When the owner of a mower doesn't want to bag, a removable chute guides clippings from an outlet in the deck's right side. Distances are to the right of the blade's axis, and heights are from the ground at the lowest cut.

- Outlet: in a sloping face, from 66 to 106 mm high, 136 mm wide below and 172 mm above.
- Deck: skirt of 270 mm radius, top at 116 mm, lip up to 23.5 mm high.
- It hangs on a 6 mm pin, lying fore and aft 207.6 mm out and 130 mm up. The pin is free over two gaps, each 17 mm wide, centred 71 mm ahead of the axis and 71 mm behind. Under each gap, 203 mm out, a screw head stands up to 122.3 mm, which leaves 4.7 mm below the pin.
- A sprung flap on the same pin rests on it with 13 N, its edge 305 mm out and 96 mm up.
- Tyres: the front one ends 196 mm ahead of the axis, the rear one starts 213 mm behind.
- Throw right and rearward, at least 80 mm past the skirt, never upward.
- Fitted and removed without tools.
- 100,000 a year.

The chute is a hood, open below and at its mouth, so that clippings are turned down and wet grass can drop out. It leads off 35° to the rear and ends 95 to 115 mm past the skirt, between the two tyres.

Two hooks, about 15 mm wide and 3.5 mm thick, pass under the pin and curl up behind it. The user hooks them on with the chute swung up and lets it down against the deck. The flap's 13 N then keeps it there, so no catch is needed.

Its roof slopes to meet the flap's edge. The inner side is cut to the deck's shape with a little room, and the lower edge stays at 38 mm, above the deck's lip.

Moulded PP stands the wet and the knocks. Walls are 3 mm with 2° of draft, and a bead 8 mm wide stiffens the free edges. The mould's core rises through the mouth and under the hooks, so no slide is needed.

The model, in CadQuery:

```python
"""Side chute."""

import math
import cadquery as cq

WALL, DRAFT, SHUT_OFF = 3, 1, 3  # mouldings
DECK_R = 270
DECK_TOP = 116
SHOULDER_R = 40
FACET_X, FACET_SLOPE = -217, 56  # flat seat of the side flap
PIN_D = 6
FLAP_X = -207.6
FLAP_Z = 130
FLAP_OPEN = 19
FLAP_L = 96
CHUTE_PLAN = [(-222, -147, 14), (-222, 92, 14), (-440, 245), (-440, 6)]
CHUTE_MOUTH = [(-388, -60), (-388, 0, 60), (-368, 90, 200), (-380, 230), (-480, 260), (-480, -60)]
CHUTE_LOW, CHUTE_TOP, CHUTE_BEAD, CHUTE_CORNER = 38, 96, (8, 1), 14  # the bead's width and height
CHUTE_TILT, HOOK_Y, HOOK_W, HOOK_T, HOOK_RISE = 80, 71, 16, 3.5, 8.5  # the hooks curl round the pin between the flap's ears


def polar(radius, angle, start=(0, 0)):
    return start[0] + radius * math.cos(math.radians(angle)), start[1] + radius * math.sin(math.radians(angle))


def tan(angle):
    return math.tan(math.radians(angle))


def outline(corners, z=0, inset=0):
    """A closed wire at z; corners with a radius are rounded, and the whole is moved inwards by the inset."""
    points = [cq.Vector(*corner[:2]) for corner in corners]
    if sum(p.cross(q).z for p, q in zip(points, points[1:] + points[:1])) < 0:  # always anticlockwise
        corners, points = corners[::-1], points[::-1]
    ways = [(q - p).normalized() for p, q in zip(points, points[1:] + points[:1])]

    path = []
    for (_, _, *radius), point, before, after in zip(corners, points, ways[-1:] + ways[:-1], ways):
        half_turn = before.cross(after).z / (1 + before.dot(after))  # tangent of half the angle
        start = point + cq.Vector(-before.y, before.x) * inset
        end = point + cq.Vector(-after.y, after.x) * inset
        if radius:
            reach = radius[0] * abs(half_turn)
            path.append((start - before * reach, end + after * reach))
        else:
            path.append((start - before * (inset * half_turn),))

    wire = cq.Workplane("XY", origin=(0, 0, z)).moveTo(path[-1][-1].x, path[-1][-1].y)
    for start, *end in path:
        wire = wire.lineTo(start.x, start.y)
        if end:
            wire = wire.tangentArcPoint((end[0].x, end[0].y), relative=False)
    return wire.close().val()


def box(x0, x1, y0, y1, *radius):
    return [(x0, y0, *radius), (x1, y0, *radius), (x1, y1, *radius), (x0, y1, *radius)]


def prism(plan, z0, z1, draft=0, inset=0):
    """The plan at z0, carried to z1; it narrows on the way by the draft."""
    if not draft:
        return cq.Workplane(obj=cq.Solid.extrudeLinear(outline(plan, z0, inset), [], cq.Vector(0, 0, z1 - z0)))
    ends = ((z0, inset), (z1, inset + abs(z1 - z0) * tan(draft)))
    return cq.Workplane(obj=cq.Solid.makeLoft([outline(plan, z, by) for z, by in ends], True))


def along(front, y0=-500, y1=500, inset=0):
    """A front view in x and z, carried along y."""
    return prism(front, -y1, -y0, inset=inset).rotate((0, 0, 0), (1, 0, 0), 90)


FACET = cq.Plane(origin=(FACET_X, 0, DECK_TOP), xDir=(0, 1, 0), normal=(-tan(FACET_SLOPE), 0, 1))


def deck_room(lean):
    """The deck's outside with a little room round it, to which the mouldings are trimmed."""
    room = 0.3
    edge, shift = DECK_R + 0.6, SHOULDER_R * tan(lean)
    # the section starts at r = room, so that its inner edge comes to lie on the axis
    section = [(room, 0), (room, DECK_TOP), (edge - shift, DECK_TOP, SHOULDER_R - shift), (edge - shift + DECK_TOP * tan(lean), 0)]
    return (
        cq.Workplane(obj=outline(section, inset=-room))
        .toPending()
        .revolve(360, (0, 0, 0), (0, 1, 0))
        .rotate((0, 0, 0), (1, 0, 0), 90)
    )


FLAP_REST = polar(-(FLAP_L + 7), FLAP_OPEN, (FLAP_X, FLAP_Z))
CHUTE_SIDE = [(-210, 0), (-210, 123), (*polar(-8, 16, FLAP_REST), 30), (-470, CHUTE_TOP - 6), (-470, 0)]
CHUTE_TURN = 145  # it throws to the right and to the rear


def chute_body(inset):
    low = CHUTE_LOW - (inset > 0)
    body = prism(CHUTE_PLAN, low, 135, 2, inset).intersect(along(CHUTE_SIDE, inset=inset))
    body = (
        body.edges()
        .filter(
            lambda e: e.BoundingBox().zmin > 70
            and e.positionAt(0.5).x > -430
            and (abs(e.tangentAt(0.5).y) < 0.99 or e.positionAt(0.5).x > -230)
        )
        .fillet(9 - inset)
    )
    ridge = prism([(8, -9, 7), (74, -15, 7), (74, 15, 7), (8, 9, 7)], 88 - (inset > 0) * 4, CHUTE_TOP + 2 - inset, 15, inset)
    return body.union(ridge.rotate((0, 0, 0), (0, 0, 1), CHUTE_TURN).translate((-312, 40, 0)))


def chute_trim():
    """The mouth, the room of the deck, and the mouth's two round corners."""
    seat = cq.Workplane(FACET).workplane(offset=0.3).center(0, 20.5).rect(400, 161).extrude(60)
    deck = deck_room(DRAFT).cut(seat)
    corners = [
        along(box(x - 20, x + CHUTE_CORNER, 30, CHUTE_LOW + CHUTE_CORNER), y0, y1).cut(along(box(x, x + 60, CHUTE_LOW, 120, CHUTE_CORNER)))
        for x, y0, y1 in ((-384, -100, 0), (-376, 170, 250))
    ]
    return [prism(CHUTE_MOUTH, 135, 0, -SHUT_OFF), deck, *corners]


HOOK_LOW = FLAP_Z - PIN_D / 2 - 0.05
HOOK_KNEE = (FLAP_X + (PIN_D / 2 + 0.2) * tan(CHUTE_TILT / 2), HOOK_LOW)
HOOK_END = polar(HOOK_RISE, CHUTE_TILT, HOOK_KNEE)
CHUTE_HOOK = [(-236, 113.8), (-236, 116.8), (FLAP_X - 5, HOOK_LOW), (*HOOK_KNEE, PIN_D / 2), HOOK_END, polar(HOOK_T, CHUTE_TILT - 90, HOOK_END),
              (HOOK_KNEE[0] + HOOK_T * tan(CHUTE_TILT / 2), HOOK_LOW - HOOK_T, PIN_D / 2 + HOOK_T), (FLAP_X - 4.4, HOOK_LOW - HOOK_T)]
UNDER_HOOK = [(CHUTE_HOOK[0][0], 0), CHUTE_HOOK[0], *CHUTE_HOOK[:-4:-1], (CHUTE_HOOK[-3][0], 0)]


def hook_widths():
    width = prism(box(-240, -190, HOOK_Y - HOOK_W / 2 - 0.4, HOOK_Y + HOOK_W / 2 + 0.4), 86, 140, DRAFT)
    return [width, width.mirror("XZ")]


# a bead along the mouth and the lower edges
bead = (
    prism(CHUTE_MOUTH, 135, 0, -SHUT_OFF, -CHUTE_BEAD[0])
    .union(prism(box(-480, -200, -200, 260), 0, CHUTE_LOW + CHUTE_BEAD[0]))
    .intersect(chute_body(-CHUTE_BEAD[1]))
)
chute = chute_body(0).union(bead)

for width in hook_widths():
    chute = chute.cut(along(UNDER_HOOK).intersect(width))
for width in hook_widths():
    chute = chute.union(along(CHUTE_HOOK).intersect(width))

for tool in [chute_body(WALL), *chute_trim()]:
    chute = chute.cut(tool)

result = chute
```
